Four keys work the menu of a rack controller. The part sits between a moulded front and a circuit board and passes a finger's push to four small switches.

Take z = 0 at the rear face of the front wall, positive toward the user; millimetres.
- Front wall: about 2.6 thick, with four holes 3.9 across in a column, 5.7 apart.
- Board: face at z −4.8, parallel to the wall. A switch stands behind each hole, top at z −3.2, and closes after 0.15 of travel.
- Free width: 5.8 on one side of the column, where the display is, and 3.6 on the other, where the lamps are.
- Free length, from the middle of the column: 11.1 down to a ledge of the front, 11.8 up to the front's skirt.

The keys must return by themselves, must not hold a switch down at rest, and should be easy to feel. The room is dry, up to 45 °C. Make 4,000 a year.

Pressed silicone makes keys, springs and spacers in one piece. A 0.6 mm web lies behind the wall. Each key stands 4 mm forward from it, about 1.4 mm proud of the front, with a rounded top. It is 3.6 mm across in a 3.9 mm hole, so the two middle keys do not rub when pushed straight.

Behind each key a plunger ends 0.3 mm short of its switch, so no switch is loaded at rest. The stroke is 0.3 + 0.15 = 0.45 mm, which the web gives by stretching.

Three ribs between the keys stand on the board. They hold the web against the wall and keep one key's push from its neighbour. The two end keys have a rib on one side only and will feel softer. They also lean outward: 0.45 mm of stroke at 2.25 mm from the rib's edge makes about 0.5 mm through the wall, against 0.15 mm of play. So they rub in their holes, and their return must be tried on first samples. End ribs would have made the pad longer: at the same pitch they would reach 12 mm from the middle, past the ledge at 11.1 mm. As drawn, the pad ends 0.05 mm short of the ledge and may touch it, which soft silicone bears. At 5.2 mm wide, the pad clears display and lamps.

The part in CadQuery (millimetres):

```python
"""Keypad. Four keys on a web, whose ribs stand on the board between the switches; z points to the front."""

import cadquery as cq

PAD_Y = 0.2
KEY_PITCH = 5.7
KEY_D = 3.6
PANEL_Y = 5
SWITCH_H = 1.6
KEY_GAP = 0.3

web, room = 0.6, PANEL_Y - PAD_Y
key = cq.Solid.makeCone(KEY_D / 2, KEY_D / 2 - 0.1, 4)
plunger = cq.Solid.makeCone(
    1.4, 1.3, room - SWITCH_H - KEY_GAP, pnt=cq.Vector(0, 0, 0), dir=cq.Vector(0, 0, -1)
)
places = cq.Workplane("XY").rarray(1, KEY_PITCH, 1, 4)

pad = (
    cq.Workplane("XY", origin=(0, 0, -web))
    .box(5.2, 3 * KEY_PITCH + 5, web, centered=(True, True, False))
    .union(places.eachpoint(lambda loc: key.moved(loc)))
    .union(places.eachpoint(lambda loc: plunger.moved(loc)))
)
pad = pad.faces(">Z").edges().fillet(0.6)

# "YX" looks down, with its local x along y
ribs = (
    cq.Workplane("YX", origin=(0, 0, -web))
    .rarray(KEY_PITCH, 1, 3, 1)
    .rect(1.2, 5.2)
    .extrude(room - web, taper=1)
)

result = pad.union(ribs)
```
